Design the piece that swings two wings of a flapping aircraft through 58°, 30 times a second. It turns about a 0.5 mm carbon rod on a bush of 1.32 mm outside diameter. From that axis, two 0.3 mm carbon wing spars start 2 mm out and stand 120° apart, each offset 0.16 mm to the outside of the V. A 0.5 mm steel arm starts 1.6 mm out, 36.5° outside one spar, and takes a link's push 9.5 mm from the axis. Each wing pulls with 34 mN at 25 mm; in a jam the link gives 0.64 N. A second such piece turns the opposite way on the same rod at 1.6 mm pitch, and the wing films leave 6.2 mm round the axis free. The yearly need is 40.

This is a three-armed star with a socket in each arm. I mill it from ABS sheet, because glue holds carbon and steel well in ABS and a mould would not pay for 40 pieces.

The thickness is 1.5 mm, which leaves 0.1 mm to the neighbour at 1.6 mm pitch. The hub has a 1.4 mm radius round a 1.3 mm hole, into which the bush is pressed.

The spar bosses reach 5 mm from the axis, within the free 6.2 mm, and the arm's boss reaches 4.6 mm. All three sockets are 3 mm deep: 0.4 mm across for the spars and 0.55 mm for the arm, with about 0.5 mm of wall. They are drilled in a jig, since their angles set the wings.

In a jam the arm's boss sees 0.64 N × 7.9 mm = 5.1 N·mm at the socket's inner end, about 9 MPa. The corners between the bosses are rounded at 0.6 mm.

The model, in FreeCAD:

```python
"""Rocker."""

import FreeCAD as App
import Part
from FreeCAD import Vector

ROD_BORE = 0.55
MOUTH = 0.2  # the chamfer on a bore that a wire or rod is led into
BUSH_SEAT_D = 1.3
ROCKER_T = 1.5
ROCKER_HUB_R = 1.4
ROCKER_BLEND_R = 0.6
VEE = 120
SPAR_BOSS_L = 5
SPAR_BOSS_W = 1.4
SOCKET_D, SPAR_SOCKET_L = 0.4, 3
ARM_DROOP = 36.5  # below the lower spar
ARM_BOSS_L = 4.6
ARM_BOSS_W = 1.5
ARM_SOCKET_L = 3
FILM_T = 0.023  # a stock gauge
SPAR_D = 0.3
SPAR_DROP = (SPAR_D + FILM_T) / 2  # the film's plane passes through the rod's axis, and the spar lies under it


def drilled(d, depth, lead=MOUTH):
    """The room of a hole with a lead-in, from the origin down."""
    points = [(0, 0), (0, -depth), (d / 2, -depth), (d / 2, -lead), (d / 2 + lead, 0), (0, 0)]
    profile = Part.Face(Part.makePolygon([Vector(x, 0, z) for x, z in points]))
    return profile.revolve(Vector(0, 0, 0), Vector(0, 0, 1), 360)


ROCKER_BOSSES = [(0, -SPAR_DROP, SPAR_BOSS_L, SPAR_BOSS_W, SOCKET_D, SPAR_SOCKET_L),
                 (VEE, SPAR_DROP, SPAR_BOSS_L, SPAR_BOSS_W, SOCKET_D, SPAR_SOCKET_L),
                 (-ARM_DROOP, 0, ARM_BOSS_L, ARM_BOSS_W, ROD_BORE, ARM_SOCKET_L)]


def socket_mouth(angle, offset, length):
    turn = App.Placement(Vector(0, 0, 0), App.Rotation(Vector(0, 0, 1), angle))
    return turn * App.Placement(Vector(length, offset, 0), App.Rotation(Vector(0, 1, 0), 90))


hub = Part.makeCylinder(ROCKER_HUB_R, ROCKER_T, Vector(0, 0, -ROCKER_T / 2))
bosses = []
for angle, offset, length, width, _, _ in ROCKER_BOSSES:
    boss = Part.makeBox(length, width, ROCKER_T, Vector(0, offset - width / 2, -ROCKER_T / 2))
    bosses.append(boss.rotated(Vector(0, 0, 0), Vector(0, 0, 1), angle))
rocker = hub.multiFuse(bosses).removeSplitter()

# the upright edges in the corners between the bosses and the hub
corners = [e for e in rocker.Edges
           if abs(e.CenterOfMass.z) < 1e-6 and e.CenterOfMass.Length < ARM_BOSS_L - 1]
rocker = rocker.makeFillet(ROCKER_BLEND_R, corners)

rocker = rocker.cut(Part.makeCylinder(BUSH_SEAT_D / 2, ROCKER_T + 2, Vector(0, 0, -ROCKER_T / 2 - 1)))
for angle, offset, length, _, d, depth in ROCKER_BOSSES:
    rocker = rocker.cut(drilled(d, depth).transformed(socket_mouth(angle, offset, length).toMatrix()))

result = rocker
Part.show(result)
```
